A belt drive in a robot's motor box has no idler, so the motor itself must move to fit and tighten the belt. Please design its mount. Datum: the mounting plate's face and the axis of the driven pulley below; "up" is away from that pulley.

The motor axis is nominally 75 mm up. From there it needs 6 mm of travel down, to slip the belt on, and 2 mm up. The plate has four M5 threads, 37 mm either side of centre, at 60 and 94 mm up.

The motor flange sits 32 mm from the plate: 60 mm square, pilot 50 × 3 mm, M5 screws on a 70 mm circle, on the diagonals. Its pulley with belt is 40.5 mm across; the belt is 9 mm wide, its middle 8 mm from the plate.

Room: 45 mm to each side, and from 33 to 122 mm up. The motor weighs 1.9 kg; peak belt pull is 108 N. We need 300 a year.

The mount is a saddle: a 15 mm thick roof for the motor, standing over the belt on two feet that slide on the plate. The block is 88 mm wide, 64 high and 32 deep, in 6061-T6, milled in two set-ups.

A channel 45 mm wide runs through from top to bottom. It clears the belt by 2.25 mm a side and leaves both spans open below the mount, where their tension can be measured.

Each foot is 10 mm thick. Its two slots are 5.5 mm wide and allow 6 mm of movement down and 2 mm up. The sides are stepped back above the feet, so that screws and washers can be reached beside the motor. At its lowest the mount keeps 4 mm from the piece below.

The roof has a 50.04 mm seat for the pilot and four M5 threads, 10.5 mm deep. Their core holes end inside the roof.

The model, in FreeCAD:

```python
"""Motor slide. Carries the motor, which is called J5 below. Both spans of the belt lie open between it and the piece below, where their tension is measured.

z is up. The plate's face lies at x = -22, and the mount stands on it towards -x. The driven pulley's axis runs along x, at y = 0 and z = 130."""

import math
import FreeCAD as App
import Part
from FreeCAD import Vector


def ring(d, n, start=0, centre=(0, 0)):
    """n places on a bolt circle."""
    turns = [math.radians(start + 360 * k / n) for k in range(n)]
    return [(centre[0] + d / 2 * math.cos(t), centre[1] + d / 2 * math.sin(t)) for t in turns]


def corners(u, v, centre=(0, 0)):
    return [(centre[0] + i * u / 2, centre[1] + j * v / 2) for i, j in ((1, 1), (-1, 1), (-1, -1), (1, -1))]


RISE = 130
PITCH = {3: 0.5, 4: 0.7, 5: 0.8, 6: 1, 8: 1.25, 10: 1.5, 12: 1.75, 16: 2, 25: 1.5, 36: 1.5}
CLEAR = {3: 3.4, 4: 4.5, 5: 5.5, 6: 6.6, 8: 9, 10: 11, 12: 13.5, 16: 18}
LEAD_IN = 0.8
SLIP = 0.04
WRIST_MOTOR = {"pilot": 50, "circle": 70}
CASE_BACK = -10
MOTOR_PLATE_X = CASE_BACK - 12
REAR_BELT_C = 75
J5_MOTOR_X = -54
J5_MOTOR_AT = (0, RISE + REAR_BELT_C)
SLIDE_TAPS = corners(74, 34, (0, 207))
BELT_ROOF = MOTOR_PLATE_X - 17
SLIDE_W, SLIDE_H, SLIDE_FOOT, SLIDE_TRAVEL = 88, 64, MOTOR_PLATE_X - 10, (6, 2)  # the J5 motor slides down to take its belt, and up to tighten it
SLIDE_LOW, SLIDE_HIGH = ((s * SLIDE_W / 2, J5_MOTOR_AT[1] + s * SLIDE_H / 2) for s in (-1, 1))
SLIDE_CHANNEL = (BELT_ROOF, MOTOR_PLATE_X, (-22.5, SLIDE_LOW[1] - 10), (22.5, SLIDE_HIGH[1] + 10))
SLIDE_STEPS = [(J5_MOTOR_X, SLIDE_FOOT, (y, SLIDE_LOW[1] - 10), (y + 22, SLIDE_HIGH[1] + 10)) for y in (-53, 31)]
SLIDE_SLOTS = [(SLIDE_FOOT, MOTOR_PLATE_X, (y, z - SLIDE_TRAVEL[1]), (y, z + SLIDE_TRAVEL[0]), CLEAR[5] / 2)
               for y, z in SLIDE_TAPS]
J5_MOTOR_SEAT = WRIST_MOTOR["pilot"] + SLIP
J5_MOTOR_TAPS = ring(WRIST_MOTOR["circle"], 4, 45, J5_MOTOR_AT)


def slab(start, end, low, high):
    """A block along x between two (y, z) corners."""
    return Part.makeBox(end - start, high[0] - low[0], high[1] - low[1], Vector(start, *low))


def slot(start, end, low, high, r):
    """An upright slot along x, between the centres of its two round ends."""
    y, bottom, top = low[0], low[1], high[1]
    a, b = Vector(start, y - r, bottom), Vector(start, y + r, bottom)
    c, d = Vector(start, y + r, top), Vector(start, y - r, top)
    edges = [
        Part.Arc(a, Vector(start, y, bottom - r), b).toShape(),
        Part.LineSegment(b, c).toShape(),
        Part.Arc(c, Vector(start, y, top + r), d).toShape(),
        Part.LineSegment(d, a).toShape(),
    ]
    return Part.Face(Part.Wire(edges)).extrude(Vector(end - start, 0, 0))


def seat(start, end, at, d):
    """A fit, with a lead-in."""
    x = Vector(1, 0, 0)
    lead = Part.makeCone(d / 2 + LEAD_IN, d / 2, LEAD_IN, Vector(start, *at), x)
    bore = Part.makeCylinder(d / 2, end - start - LEAD_IN, Vector(start + LEAD_IN, *at), x)
    return [lead, bore]


def tap(start, depth, at, d):
    """A threaded hole and its core hole."""
    x = Vector(1, 0, 0)
    thread = Part.makeCylinder(d / 2, depth, Vector(start, *at), x)
    # the core hole runs on three pitches past the thread
    core = Part.makeCylinder((d - PITCH[d]) / 2, depth + 3 * PITCH[d], Vector(start, *at), x)
    return [core, thread]


slide = slab(J5_MOTOR_X, MOTOR_PLATE_X, SLIDE_LOW, SLIDE_HIGH)

cuts = [slab(*SLIDE_CHANNEL)]
cuts += [slab(*step) for step in SLIDE_STEPS]
cuts += [slot(*s) for s in SLIDE_SLOTS]
cuts += seat(J5_MOTOR_X, BELT_ROOF, J5_MOTOR_AT, J5_MOTOR_SEAT)
for place in J5_MOTOR_TAPS:
    cuts += tap(J5_MOTOR_X, 10.5, place, 5)

for cutter in cuts:
    slide = slide.cut(cutter)

result = slide.removeSplitter()
Part.show(result)
```
